Grip on table tops and smooth indoor floors is what we need from this tyre for a small teaching robot that often turns on the spot. It goes on a rigid plastic rim, 15 mm wide overall. Measured from the rim's middle plane, the seat is 49.8 mm in diameter out to 6 mm on each side; from there to the edges stand lips of 51.8 mm.

The rolling diameter should be 65 mm, give or take 2 mm, because it sets the height of the axle. The robot's side wall is 4.5 mm from the rim's inner edge.

Each tyre carries 2.4 N and passes on up to 0.08 N m. It must not creep round the rim, and it should go on by hand without glue. We use 6,000 a year.

Without glue, only the tyre's own tension can carry the torque, so the rubber must not go slack with time. Natural rubber, pressed and cured, keeps its stretch better than a moulded thermoplastic and grips well indoors.

The bore is 1.2 mm under the rim on both seat and lips, a stretch of 2.5 %. I estimate 6 N of hoop tension, which presses the tyre on with 2π x 6 = 38 N. At a friction of 0.5 and a 25 mm radius that holds 0.47 N m, against 0.08. The bead fills the seat between the lips, and a lead-in at each mouth helps it over them.

It is 15 mm wide, like the rim, and moulded at 65 mm; it grows to about 66 mm when fitted. The crown is rounded to a 32.5 mm radius, so it runs on its middle. The tread's three rings are 0.7 mm deep. Its shoulder grooves, in 30 pitches, have flat floors under the round crown, so they are about 0.35 to 0.6 mm deep, and they flare by 20 degrees to leave the mould's segments.

The model, in FreeCAD:

```python
"""Tyre."""

import math
import FreeCAD as App
import Part
from FreeCAD import Vector

WHEEL_D = 65
WHEEL_W = 15
RIM_D = 51.8
SEAT_D, SEAT_W, SEAT_DRAFT = 49.8, 12, 0.1  # the tyre's bead lies between two lips
TYRE_STRETCH = 1.2  # its bore is moulded this much under the seat and the lips
TREAD_PITCHES, TREAD_DEPTH, TREAD_GROOVE, TREAD_FLARE = 30, 0.7, 0.4, 20
TREAD_RING_Z, TREAD_RING_W, SHOULDER_R = 2.7, 0.6, 0.8
SIPE_W, SIPE_FROM_Z, SIPE_LEAN = 0.7, 1.7, 0.8
BLOCK_W, BLOCK_FROM_Z = 3.1, 4.9

ORIGIN, X, Y, Z = Vector(0, 0, 0), Vector(1, 0, 0), Vector(0, 1, 0), Vector(0, 0, 1)


def tyre_section():
    """In r and z: a crown as round as the wheel, a bead that fills the rim's seat, and a lead-in at each mouth."""
    lip, bead = (RIM_D - TYRE_STRETCH) / 2, (SEAT_D - TYRE_STRETCH) / 2
    crown = WHEEL_D / 2
    # centre of the shoulder's rounding, which touches the side and the crown
    cz = WHEEL_W / 2 - SHOULDER_R
    cr = math.sqrt((crown - SHOULDER_R) ** 2 - cz ** 2)
    end = math.atan2(cz, cr)
    middle = (end + math.pi / 2) / 2
    half = [(cr, WHEEL_W / 2), (RIM_D / 2, WHEEL_W / 2), (lip, (WHEEL_W - TYRE_STRETCH) / 2), (lip, SEAT_W / 2), (bead, SEAT_W / 2 - SEAT_DRAFT)]
    bore = Part.makePolygon([Vector(r, 0, z) for r, z in half] + [Vector(r, 0, -z) for r, z in half[::-1]])

    def rounding(side):
        return Part.Arc(
            Vector(cr, 0, side * WHEEL_W / 2),
            Vector(cr + SHOULDER_R * math.cos(middle), 0, side * (cz + SHOULDER_R * math.sin(middle))),
            Vector(crown * math.cos(end), 0, side * crown * math.sin(end)),
        ).toShape()

    tread = Part.Arc(
        Vector(crown * math.cos(end), 0, -crown * math.sin(end)),
        Vector(crown, 0, 0),
        Vector(crown * math.cos(end), 0, crown * math.sin(end)),
    ).toShape()
    return Part.Face(Part.Wire(bore.Edges + [rounding(-1), tread, rounding(1)]))


def tread_grooves():
    """The floors of one pitch of one shoulder, seen from outside: a U round a block, and a leaning cross groove beside it."""
    pitch = math.pi * WHEEL_D / TREAD_PITCHES
    inner, outer = BLOCK_W / 2, BLOCK_W / 2 + TREAD_GROOVE
    bottom = BLOCK_FROM_Z - TREAD_GROOVE
    top = bottom + WHEEL_W / 2
    block = [(-outer, top), (-outer, bottom), (outer, bottom), (outer, top),
             (inner, top), (inner, BLOCK_FROM_Z), (-inner, BLOCK_FROM_Z), (-inner, top)]
    knee = TREAD_RING_Z + SIPE_LEAN
    sipe = [(-SIPE_W / 2, WHEEL_W), (-SIPE_W / 2, knee), (-SIPE_LEAN - TREAD_GROOVE / 2, SIPE_FROM_Z),
            (-SIPE_LEAN + TREAD_GROOVE / 2, SIPE_FROM_Z), (SIPE_W / 2, knee), (SIPE_W / 2, WHEEL_W)]
    return [Vector(0, y, z) for y, z in block], [Vector(0, pitch / 2 + y, z) for y, z in sipe]


def flared(points, height):
    """A groove that rises along x from its floor, with each wall leaning outward; the points run counterclockwise."""
    grow = height * math.tan(math.radians(TREAD_FLARE))
    mouth = []
    for i, point in enumerate(points):
        before = (point - points[i - 1]).normalize().cross(X)
        after = (points[(i + 1) % len(points)] - point).normalize().cross(X)
        mouth.append(point + (before + after) * (grow / (1 + before.dot(after))) + X * height)
    wires = [Part.makePolygon(loop + loop[:1]) for loop in (points, mouth)]
    return Part.makeLoft(wires, True, True)


floor = WHEEL_D / 2 - TREAD_DEPTH
shoulder = (App.Placement(ORIGIN, App.Rotation(Y, -math.degrees(math.asin(BLOCK_FROM_Z / floor))))
            * App.Placement(Vector(floor + TREAD_DEPTH / 10, 0, -BLOCK_FROM_Z), App.Rotation()))

# the grooves open outward, so that they leave the mould
pitch = []
for points in tread_grooves():
    groove = flared(points, 1.2 * TREAD_DEPTH).transformed(shoulder.toMatrix())
    for turn in (0, 180):
        pitch.append(groove.rotated(ORIGIN, X, turn))

rings = []
for z in (-TREAD_RING_Z, 0, TREAD_RING_Z):
    r = math.sqrt(floor ** 2 - z ** 2)
    low, high = z - TREAD_RING_W / 2, z + TREAD_RING_W / 2
    rings.append(Part.Face(Part.makePolygon([
        Vector(r, 0, low), Vector(r + 2 * TREAD_DEPTH, 0, low),
        Vector(r + 2 * TREAD_DEPTH, 0, high), Vector(r, 0, high), Vector(r, 0, low),
    ])))
section = tyre_section().cut(rings).Faces[0]

# half a pitch round, the seam of the revolved faces runs in the cross grooves and splits no block
tyre = section.rotated(ORIGIN, Z, 180 / TREAD_PITCHES).revolve(ORIGIN, Z, 360)
tyre = tyre.cut([groove.rotated(ORIGIN, Z, i * 360 / TREAD_PITCHES) for i in range(TREAD_PITCHES) for groove in pitch])

result = tyre
Part.show(result)
```
